This lid closes a pool robot's dry electronics box against 0.35 bar, holds the pump motor dry below its wet impeller, and passes all leads. In mm from the pool floor midway between the wheels, the box's rim lies at z 100; its seal runs round an opening of x ±115, y -17 to 120.5, with fourteen screws in a rim 11.6 wide. The pump's axis is at (0, 12): a stator 50 × 20 with its top at z 134, a 608 bearing from z 147 to 154, two 8 × 22 × 7 seals above it, and an impeller from z 174. An end bell closes the motor from below with three screws at radius 33. A flow guide stands at z 113 on four points at radius 45. Eleven M8 sockets and an aerial lead come out through a deck opening 70.6 × 49.6, centred on (0, 93.5), whose underside is at z 125.5. A relief valve needs a 10 mm hole. 100,000 a year.

Stator, bearing and seals must share one axis, so they all sit in one tower of the lid. PBT-GF30 is stiff and stable enough for that. Moulding alone won't hold a bearing fit, so the seat is bored to 22.04 mm afterwards.

The tower steps inward as it rises: about 57 mm across round the stator, 29 round bearing and seals. This leaves room for water on its way to the impeller. It ends at z 171, 3 mm below the impeller, and a shoulder between bearing and seals locates both.

The sockets stand on a hollow turret, 75 × 54 at its foot, that ends 0.1 under the deck. A 4 × 3 grid at 17 × 16 pitch holds eleven of them, and the twelfth place is a cup in which the aerial's lead is potted. The relief valve sits on the flat beside it.

The plate is 3 mm with ribs 7 high on top, which divide it into small bays against the pressure. Screw bosses for bell and guide end blind, so they can't leak.

The part in CadQuery (millimetres):

```python
"""Box lid."""

import math
import cadquery as cq

WALL = 2.5
DRAFT = 1
RIB_DRAFT = 0.6
COVE, RIB_COVE = 1.2, 0.8  # radii of inside corners: between walls, and at the roots of ribs and bosses
PILOT, CLEAR, BOSS = 2.3, 3.3, 6.4  # for the 2.9 tapping screws
SILL = 123
DECK_Z = SILL + WALL
BOX = [(115, -17, 14), (115, 120.5, 14)]
BOX_RIM = 100
BOX_WALL = 3
BOX_SCREWS = [(x, y) for x in (-98, -36, 36, 98) for y in (-25, 128.5)] + [(x, y) for x in (-123, 123) for y in (0, 55, 110)]
TURRET, TURRET_Y, TURRET_TOP, TURRET_PITCH = (75, 54), 93.5, DECK_Z - 0.1, (17, 16)  # it stands on the lid and carries every socket, dry behind
SOCKET_HOLE = 10.2
POT, VALVE_AT = (8, 6), (92, 62)  # cup for the aerial's lead: bore, depth; relief valve
PUMP_Y = 12
TOWER_TOP = 171
STATOR_TOP = 134
BEARING_Z = (103, 147)
BELL_SCREWS = (0, 90, 180)
BELL_R = 33
SEAT_R = 11.01
GUIDE_Z = 113
GUIDE_LEGS = (-20, 55, 125, 200)
GUIDE_FOOT_R = 45


def lean(length, degrees):
    return abs(length) * math.tan(math.radians(degrees))


def polar(r, degrees, at=(0, 0)):
    return at[0] + r * math.cos(math.radians(degrees)), at[1] + r * math.sin(math.radians(degrees))


def pegs(places, start, end, d, draft=0):
    """Circles extruded from start to end; they narrow on the way by the draft, or widen if that is negative."""
    points = cq.Workplane(origin=(0, 0, start)).pushPoints(places)
    if not draft:
        return points.circle(d / 2).extrude(end - start)
    cone = cq.Solid.makeCone(
        d / 2,
        d / 2 - lean(end - start, draft),
        abs(end - start),
        cq.Vector(0, 0, 0),
        cq.Vector(0, 0, math.copysign(1, end - start)),
    )
    return points.eachpoint(lambda loc: cone.moved(loc), True)


def turned(profile):
    """The sketch (r, z) revolved about z."""
    return cq.Workplane("XZ").polyline(profile).close().revolve(360, (0, 0), (0, 1))


def level(z):
    """Selects the edges that lie at height z."""
    return cq.selectors.BoxSelector((-400, -400, z - 0.01), (400, 400, z + 0.01))


def rooted(shape, z, radius):
    """The wall, rib or boss with a radius round its root, where it stands on a face at z."""
    face = cq.Workplane(origin=(0, 0, z - 2.5)).box(900, 900, 5)
    return shape.union(face).edges(level(z)).fillet(radius).cut(face)


LID_TOP = BOX_RIM + BOX_WALL
TOWER = [(14, TOWER_TOP), (14.4, 146.5), (27.8, 143), (28.6, LID_TOP)]  # outside: r, z
SHOULDER_Z = BEARING_Z[1] + 7
GUIDE_FEET = [polar(GUIDE_FOOT_R, angle, (0, PUMP_Y)) for angle in GUIDE_LEGS]
BELL_FEET = [polar(BELL_R, angle, (0, PUMP_Y)) for angle in BELL_SCREWS]


def rib(length, width, at):
    """A drafted rib on the lid, with its size at the top."""
    top, root = LID_TOP + 7, LID_TOP - 1
    grow = 2 * lean(top - root, RIB_DRAFT)
    body = (
        cq.Workplane(origin=(*at, root))
        .rect(length + grow, width + grow)
        .workplane(offset=top - root)
        .rect(length, width)
        .loft(ruled=True)
    )
    return rooted(body, LID_TOP, RIB_COVE)


def on_turret(column, row):
    return column * TURRET_PITCH[0], TURRET_Y + row * TURRET_PITCH[1]


def turret_section(grow):
    return cq.Sketch().rect(TURRET[0] + 2 * grow, TURRET[1] + 2 * grow).vertices().fillet(8 + grow)


def turret(inset=0):
    height = TURRET_TOP - inset - BOX_RIM
    top = turret_section(-inset - lean(height, DRAFT))
    return (
        cq.Workplane(origin=(0, TURRET_Y, BOX_RIM))
        .placeSketch(turret_section(-inset), top.moved(cq.Location(cq.Vector(0, 0, height))))
        .loft(ruled=True)
    )


SIDE_SOCKETS = [on_turret(1.5, -1), on_turret(1.5, 0), on_turret(1.5, 1), on_turret(0.5, 1), on_turret(0.5, 0)]
JET_SOCKET, POT_AT = on_turret(0.5, -1), on_turret(-0.5, -1)
SOCKET_HOLES = [*((s * x, y) for x, y in SIDE_SOCKETS for s in (1, -1)), JET_SOCKET]

# flange
(half_width, y0, corner), (_, y1, _) = BOX
lid = (
    cq.Workplane(origin=(0, (y0 + y1) / 2, BOX_RIM))
    .rect(2 * (half_width + 11.6), y1 - y0 + 2 * 11.6)
    .extrude(BOX_WALL)
    .edges("|Z")
    .fillet(corner + 11.6)
)

# tower
tower = (
    turned([(0, LID_TOP), (0, TOWER_TOP), *TOWER])
    .edges(level(146.5))
    .fillet(2)
    .edges(level(143))
    .fillet(4)
)
lid = lid.union(rooted(tower, LID_TOP, BOX_WALL / 2).translate((0, PUMP_Y, 0)))

# bell feet, turret and pot
lid = (
    lid.union(pegs(BELL_FEET, LID_TOP + 7.5, LID_TOP, BOSS, -DRAFT))
    .union(rooted(turret(), LID_TOP, BOX_WALL / 2))
    .union(pegs([POT_AT], TURRET_TOP + POT[1], TURRET_TOP, POT[0] + 3.6, -DRAFT))
)

# ribs
strips = [(56, 116, y) for y in (-10, 12, 32)] + [(34, 80, 72), (36, 116, 93.5), (34, 116, 114)]
ribs = [rib(x1 - x0, 2.2, ((x0 + x1) / 2, y)) for x0, x1, y in strips]
ribs.append(rib(2.2, 122 + 18, (60, (122 - 18) / 2)))
for one in ribs:
    lid = lid.union(one).union(one.mirror("YZ"))

# stator, upper bearing, two seals
room = turned(
    [
        (0, BOX_RIM),
        (25.5, BOX_RIM),
        (25.03, STATOR_TOP - 8),
        (25.03, STATOR_TOP),
        (24.4, STATOR_TOP),
        (24.3, 140.3),
        (11.6, 144),
        (SEAT_R + 0.01, BEARING_Z[1] - 1),
        (SEAT_R + 0.01, SHOULDER_Z),
        (9, SHOULDER_Z),
        (9, SHOULDER_Z + WALL),
        (11, SHOULDER_Z + WALL),
        (11, TOWER_TOP - 0.5),
        (11.5, TOWER_TOP),
        (0, TOWER_TOP),
    ]
).edges(level(140.3)).fillet(COVE)
lid = lid.cut(room.translate((0, PUMP_Y, 0)))

# screw bosses and holes
lid = (
    lid.union(pegs(GUIDE_FEET, GUIDE_Z, LID_TOP, BOSS, -RIB_DRAFT))
    .cut(pegs(GUIDE_FEET, GUIDE_Z, GUIDE_Z - 10, PILOT, 0.5))
    .cut(pegs(BELL_FEET, BOX_RIM, LID_TOP + 5, PILOT, 0.5))
    .cut(pegs(BOX_SCREWS, BOX_RIM, LID_TOP, CLEAR))
)

# inside of the turret, pot, sockets and valve
lid = (
    lid.cut(turret(BOX_WALL).faces(">Z").edges().fillet(1))
    .cut(pegs([POT_AT], TURRET_TOP + POT[1], TURRET_TOP, POT[0], DRAFT))
    .cut(pegs([POT_AT], BOX_RIM, TURRET_TOP, 2.4))
    .cut(pegs([*SOCKET_HOLES, VALVE_AT], BOX_RIM, TURRET_TOP, SOCKET_HOLE))
)

result = lid
```
